Design the wall that closes the rear of a mobile robot's aluminium chassis and also cools its computer. The side walls are 162 mm apart, the floor's top is 108 mm above the ground and the top frame's underside at 288 mm. The side walls' rear edges are cut back at 45° over their lowest 15 mm and top 27 mm, to meet floor and frame. Inside sits a sealed computer, 130 mm wide and 110 high, centred at 198 mm, giving off 30 W through a 120 × 100 mm thermal pad, 1 mm thick and of 3 W/mK; its M4 threads lie on a rectangle 100 wide and 80 high. Outside, a bow handle takes M6 screws 58.5 mm either side of centre at 135 mm, for pushing 60 kg up a 15° slope: 152 N, doubled for jerks. Rain reaches the outer face. 100 robots are built a year.

Heat decides more here than strength. The upright face, 162 × 138 mm, would have to run some 134 K above the air to shed 30 W by itself at 10 W/m²K. The panel is therefore 3 mm aluminium, welded to its neighbours, so that floor and sides share the load. The pad adds under 1 K.

It is laser-cut from 5052 and folded into an upright middle with a 45° facet at each end, which leaves one flat for the whole pad. Four 4.5 mm holes let the computer be pulled against it from outside.

Threads in 3 mm sheet would be short for a handle, so two 8.7 mm holes take M6 clinch nuts. The nuts are 11 mm across and end 2.5 mm below the computer's lower edge.

CAD program (CadQuery, mm):

```python
"""Rear panel."""

import math
import cadquery as cq

CLEARANCE, FRAME_TOP = 100, 294
SIDES = (-1, 1)  # left, right
PASS = {2: 2.4, 2.5: 2.9, 3: 3.4, 4: 4.5, 5: 5.5, 6: 6.6, 8: 9}  # metric screw sizes and their clearance holes

PANEL, BEND_R, FLOOR, FRAME = 3, 3, 8, 6
FLOOR_TOP, FRAME_LOW = CLEARANCE + FLOOR, FRAME_TOP - FRAME
TAIL_X = 453
REAR_Y = 84
FACET_LOW, FACET_TOP = 15, 27
REAR_LINE = [
    (TAIL_X - FACET_LOW, FLOOR_TOP),
    (TAIL_X, FLOOR_TOP + FACET_LOW),
    (TAIL_X, FRAME_LOW - FACET_TOP),
    (TAIL_X - FACET_TOP, FRAME_LOW),
]
HANDLE_SCREWS = [(s * 58.5, 135) for s in SIDES]
COMPUTER_Z = 198

CLINCH = (8.7, 11, 4)

# the inner face, one sheet thickness inside REAR_LINE; both facets lie at 45 degrees
END = PANEL * math.sqrt(0.5)
BEND = PANEL * math.tan(math.radians(22.5))
INNER_LINE = [
    (TAIL_X - FACET_LOW - END, FLOOR_TOP + END),
    (TAIL_X - PANEL, FLOOR_TOP + FACET_LOW + BEND),
    (TAIL_X - PANEL, FRAME_LOW - FACET_TOP - BEND),
    (TAIL_X - FACET_TOP - END, FRAME_LOW - END),
]

panel = (
    cq.Workplane("XZ")
    .polyline(REAR_LINE + INNER_LINE[::-1])
    .close()
    .extrude(REAR_Y - PANEL, both=True)
)

# bends, inside then outside
panel = panel.edges("|Y").edges(">>X[-2]").fillet(BEND_R)
panel = panel.edges("|Y").edges(">X").fillet(BEND_R + PANEL)

# handle and computer screws
panel = (
    panel.copyWorkplane(cq.Workplane("YZ", origin=(TAIL_X, 0, 0)))
    .pushPoints(HANDLE_SCREWS)
    .hole(CLINCH[0])
)
panel = (
    panel.copyWorkplane(cq.Workplane("YZ", origin=(TAIL_X, 0, COMPUTER_Z)))
    .rarray(100, 80, 2, 2)
    .hole(PASS[4])
)

result = panel
```
